This part closes the idle end of a hollow brush roller and is the shaft on which that end turns. Measure from the roller's end face. The roller is 18 mm in diameter, and its bore is 14.6 mm at the face, narrowing by 0.55° a side. A fixed nylon bearing with a 5.2 mm bore starts 1.8 mm outside the face and is 6 mm deep. The roller turns at 1,200 rpm with about 2.5 N on this end, and a hard set-down of the robot gives 12 N for a moment. Hair winds toward the bearing, and nobody will oil it. The yearly requirement is 60,000.

A plastic shaft is enough here if it runs dry. Acetal slides well on nylon, and one moulding gives plug, flange and journal on a common axis.

The journal is 5 mm across and bears over about 5.2 mm. That gives 2.5 / (5 × 5.2) = 0.1 MPa at 0.31 m/s, a light duty for a dry acetal bearing. In a knock, 12 N at 3.2 mm from the flange cause 38.4 / 11.4 = 3.4 MPa in the hollow section.

The spigot enters the roller by 8 mm. It follows the bore's taper and is 0.08 mm larger in diameter, so it holds by friction without glue, and its last millimetre is tapered to start it. Its wall is about 1.6 mm, thin enough to give a little as it goes in.

A flange, 21 mm across and 1.6 mm thick, stops the plug at the roller's face. It stands 1.5 mm proud of the roller and leaves only 0.2 mm to the bearing, which makes a barrier against hair.

CAD program (CadQuery, mm):

```python
"""Roller plug. z runs from the core's end into the core."""

import cadquery as cq

CORE_R = 9
JOURNAL_D = 5

plug = (
    cq.Workplane("YZ")
    .polyline([
        (0, -7.5),
        (JOURNAL_D / 2 - 0.4, -7.5),
        (JOURNAL_D / 2, -7),
        (JOURNAL_D / 2, -1.6),
        (CORE_R + 1.5, -1.6),
        (CORE_R + 1.5, 0),
        (7.34, 0),
        (7.27, 7),
        (6.9, 8),
        (5.8, 8),
        (5.6, 0.4),
        (1.3, 0.4),
        (1.1, -5.5),
        (0, -5.5),
    ])
    .close()
    .revolve(360, (0, 0, 0), (0, 1, 0))
)

result = plug
```
